Spent grease drops from two bearing housings on the side of a rubber mill's frame, and this piece must catch it before it reaches the drive below; it should hold at least 0.2 litre between cleanings. Taking the frame's upright face and the middle between the rolls as datum, the grease leaves 41 mm out from the face, 181 mm to the rear and 180 to 203 mm to the front, about 157 mm above two M8 tapped holes that lie level in the face, 250 mm to each side of the middle. A cable channel stands 60 mm out from the face; 60 pieces a year.

A long narrow trough does this, folded from 2 mm DC01 sheet. It is laser cut, bent up on four sides, welded at the corners so that it holds grease, and powder coated.

The width is 54 mm. Its inside reaches 52 mm from the frame, past the drip line at 41, and the outside stays 6 mm clear of the cable channel. The length of 560 mm covers the front housing's outermost place with 75 mm to spare.

The two 9 mm holes are in the long wall against the frame, 17 mm above the underside. Below their edges the trough is 10.5 mm deep inside and holds 50 x 556 x 10.5 mm, or 0.29 litre, so the bolts stay out of the grease at the required fill. The walls are 28 mm high, which leaves room above the holes for the bolt heads.

CAD program (CadQuery, mm):

```python
"""Drip pan.

y points up from the underside, and z runs along the frame from the middle between the rolls; the frame's face is at x = 27.
PAN_SCREWS and DRIP_PAN_Z give heights above the floor.
"""

import cadquery as cq

PAN_SCREWS = [(-250, 820), (250, 820)]
DRIP_PAN = (54, 560, 28)
DRIP_PAN_Z = 803
SHEET = 2
BEND_R = 2
CLEAR = {4: 4.5, 5: 5.5, 6: 6.6, 8: 9, 10: 11, 12: 13.5, 16: 17.5, 20: 22}


def channel(plane, u, depth, length):
    """A sheet folded up at both ends of u."""
    u1, outer = u / 2, SHEET + BEND_R
    return (
        cq.Workplane(plane)
        .moveTo(-u1, depth)
        .vLineTo(outer)
        .tangentArcPoint((outer, -outer))
        .hLineTo(u1 - outer)
        .tangentArcPoint((outer, outer))
        .vLineTo(depth)
        .hLine(-SHEET)
        .vLineTo(outer)
        .tangentArcPoint((-BEND_R, -BEND_R))
        .hLineTo(-u1 + outer)
        .tangentArcPoint((-BEND_R, BEND_R))
        .vLineTo(depth)
        .close()
        .extrude(length / 2, both=True)
    )


def pan(x, z, depth):
    """A sheet that faces -y at y = 0, with four edges folded back."""
    relief = SHEET + BEND_R
    sides = channel("XY", x, depth, z - 2 * relief)
    ends = channel("ZY", z, depth, x - 2 * relief)
    return sides.union(ends)


def grease_pan_blank(size, level):
    """Its corner seams, which are welded tight, are left open"""
    w, length, depth = size
    holes = (
        cq.Workplane("YZ", origin=(w / 2, 0, 0))
        .pushPoints([(z - level, y) for y, z in PAN_SCREWS])
        .circle(CLEAR[8] / 2)
        .extrude(-SHEET)
    )
    return pan(w, length, depth).cut(holes)


result = grease_pan_blank(DRIP_PAN, DRIP_PAN_Z)
```
